This part turns a servo's output into two opposite crank motions that drive a gripper's fingers. Datum: the shaft axis, with z = 0 at the face toward the driving rods.

- Servo horn: flat disc, 20 mm across and 2.5 thick, at z 6.9. Four M3 threads on a 14 mm circle, at 45° to the crank line, for M3 × 6 screws with heads 5.6 across and 2.4 high. A like head stands at the centre.
- Crank pivots: 11.5 mm either side of the axis. Each is a 6 mm bush clamped against z = 0 by an M3 screw, in a brass insert 4 mm across and 5.7 long.
- The driving rods pass 0.2 mm from z = 0.
- At full opening, a lever eye of 6.5 mm radius stands 21.2 mm from the axis, 24° round from a crank pivot.
- With the fingers shut, the gripper's front lies 110° clockwise from a crank pivot, seen from the horn. The cam needs a mark there.

It carries 0.98 N m and up to 158 N at each crank pivot. Indoors; 200 a year.

The horn and the rod plane fix the height at 6.9 mm, which also takes the whole 5.7 mm insert. I print it in PLA with the horn face on the bed, so every counterbore and insert hole opens upward and needs no support.

The plan is a disc of 11.5 mm radius with a crank eye at each side. An eye of 4.6 mm radius leaves 2.6 mm of wall round the insert. It cannot grow much: at full opening the lever's eye passes about 0.5 mm away.

The four horn screws sit in counterbores 3.4 mm deep, so their heads lie 1 mm below the face that the rods pass. The 3.5 mm left under them lets a 6 mm screw use the full 2.5 mm of the horn. A 6 mm centre hole fits over the horn screw's head with 0.2 mm all round, which roughly centres the cam until the four screws are in. A notch in the rim marks the shut position for assembly.

The model, in FreeCAD:

```python
"""Cam. The double crank; z = 0 is the face toward the driving rods."""

import math

import FreeCAD as App
import Part
from FreeCAD import Vector

MID = 13.0
PLAY = 0.2  # between printed faces that pass each other
LEAD_IN = 0.3
CRANK = 11.5
CAM_SHUT = 20.0
BUSH_LENGTH = 5.0
INSERT_D = 4.0
EYE_T, EYE_R = BUSH_LENGTH - 2 * PLAY, 4.6
CAM_R, CAM_FLOOR, CAM_MARK = 11.5, 3.5, 1.2
CAM_Z = MID - EYE_T / 2
M3_CLEARANCE = 3.3
M3_HEAD_ROOM = 6.0
SERVO_Z = 20.2
HORN_PCD = 14.0
HORN_STANDOFF = 2.6
HORN_Z = SERVO_Z - HORN_STANDOFF


def polar(radius, angle):
    a = math.radians(angle)
    return Vector(radius * math.cos(a), radius * math.sin(a), 0)


HORN_HOLES = [polar(HORN_PCD / 2, 45 + 90 * i) for i in range(4)]


def both(x, y):
    return [Vector(x, y, 0), Vector(-x, y, 0)]


def countersunk(spot, radius, sink_radius, depth):
    """A hole upward from z = 0 with a 90 degree countersink."""
    return [
        Part.makeCylinder(radius, depth, spot),
        Part.makeCone(sink_radius, radius, sink_radius - radius, spot),
    ]


def plan(fillet):
    """A disc with an eye on each side, the inner corners rounded."""
    # centre of the rounding, and its end on the disc
    y = EYE_R + fillet
    x = math.sqrt((CAM_R + fillet) ** 2 - y ** 2)
    k = CAM_R / (CAM_R + fillet)
    dx, dy = k * x, k * y
    # middle of the rounding, between its ends on the disc and on the eye
    toward = Vector(-x / (CAM_R + fillet), -y / (CAM_R + fillet) - 1, 0)
    toward.normalize()
    mx, my = x + fillet * toward.x, y + fillet * toward.y

    edges = []
    for s in (1, -1):  # each half runs counterclockwise: an eye, then the disc

        def p(px, py):
            return Vector(s * px, s * py, 0)

        edges += [
            Part.Arc(p(dx, -dy), p(mx, -my), p(x, -EYE_R)).toShape(),
            Part.LineSegment(p(x, -EYE_R), p(CRANK, -EYE_R)).toShape(),
            Part.Arc(p(CRANK, -EYE_R), p(CRANK + EYE_R, 0), p(CRANK, EYE_R)).toShape(),
            Part.LineSegment(p(CRANK, EYE_R), p(x, EYE_R)).toShape(),
            Part.Arc(p(x, EYE_R), p(mx, my), p(dx, dy)).toShape(),
            Part.Arc(p(dx, dy), p(0, CAM_R), p(-dx, dy)).toShape(),
        ]
    return Part.Face(Part.Wire(edges))


height = HORN_Z - CAM_Z
cam = plan(1.2).extrude(Vector(0, 0, height))

# the mark that points forward when the fingers are shut
mark_angle = -90 - CAM_SHUT
corners = [polar(CAM_R, mark_angle) + polar(CAM_MARK, mark_angle + 90 * i) for i in range(4)]
mark = Part.Face(Part.makePolygon(corners + corners[:1])).extrude(Vector(0, 0, height))
cam = cam.cut(mark)

# centres on the head of the horn's screw
holes = countersunk(Vector(0, 0, 0), M3_HEAD_ROOM / 2, M3_HEAD_ROOM / 2 + LEAD_IN, height)
for spot in HORN_HOLES:
    holes.append(Part.makeCylinder(M3_CLEARANCE / 2, height, spot))
    holes.append(Part.makeCylinder(M3_HEAD_ROOM / 2 - 0.1, height - CAM_FLOOR, spot))
for spot in both(CRANK, 0):
    holes += countersunk(spot, INSERT_D / 2, INSERT_D / 2 + LEAD_IN, height)
for hole in holes:
    cam = cam.cut(hole)

result = cam
Part.show(result)
```
